- Closes the seal chamber round a sliding steering rod in a model submarine's bulkhead. It has to come out by hand when the seals are changed.
- Datum: the chamber's floor, on the rod's axis.
- Gland: head 9 mm across, ending at 11 mm. Its bore is 4.5 mm up to 4.1 mm, then opens by a cone to 5.5 mm. An M6 x 0.5 thread runs from 6.3 to 9.8 mm, and a 6.2 mm mouth from there.
- Seals: two O-rings, 2 x 1.5 mm. They need 3.8 mm of length and must not be crushed endwise.
- Rod: 2 mm, sliding 5 mm each way. A nut on it, 4 mm across flats, stops against this piece when the face is at 13 mm, with up to 47 N.
- Dry side of the hull, damp at times.
- 2,000 a year.

What matters is that the seals keep their 3.8 mm however hard the piece is tightened. So a flange seats on the gland's end, and the length below it, 7.2 mm, sets the chamber.

A plain 4.4 mm nose, 2.8 mm long, passes the cone and closes the 4.5 mm bore with 0.05 mm all round, too little for an O-ring to creep into. The M6 x 0.5 thread above it ends 0.3 mm short of the gland's last thread, so it cannot bottom first. Its run-out under the flange lies in the gland's wide mouth.

The flange is 9 mm across and 2 mm thick, and knurled for fingers. Its face comes to 13 mm, where the rod's nut stops. That push goes through the flange into the gland, not into the thread. The hole is 2.2 mm, which gives the rod 0.1 mm of room all round. It is turned from brass bar in one go and parted off.

The model, in build123d:

```python
"""Gland follower. With z = 0 under its knurled flange, 11 mm from the chamber's floor, and z pointing toward that floor. It screws out, so that the O-rings can be changed."""

from build123d import *

PUSHROD_D = 2
GLAND_HEAD = (9, 11)
GLAND_ROOM = 3.8
GLAND_THREAD = (6, 0.5, 4.7)
FOLLOWER_L = GLAND_HEAD[1] - GLAND_ROOM
FOLLOWER_NOSE = (4.4, 2.8)
FOLLOWER_FLANGE = (GLAND_HEAD[0], 2)
HIGH = (Align.CENTER, Align.CENTER, Align.MAX)


def half_section(points):
    """The half section (radius, z) of a round piece."""
    with BuildSketch(Plane.XZ) as section:
        Polygon(*points, align=None)
    return section.sketch


thread_r, thread_l, nose_r = GLAND_THREAD[0] / 2, FOLLOWER_L - FOLLOWER_NOSE[1], FOLLOWER_NOSE[0] / 2
with BuildPart() as follower:
    revolve(half_section([(0, 0), (thread_r, 0), (thread_r, thread_l - 0.3), (nose_r, thread_l), (nose_r, FOLLOWER_L), (0, FOLLOWER_L)]), Axis.Z)
    Cylinder(FOLLOWER_FLANGE[0] / 2, FOLLOWER_FLANGE[1], align=HIGH)
    Hole(PUSHROD_D / 2 + 0.1)

result = follower.part
```
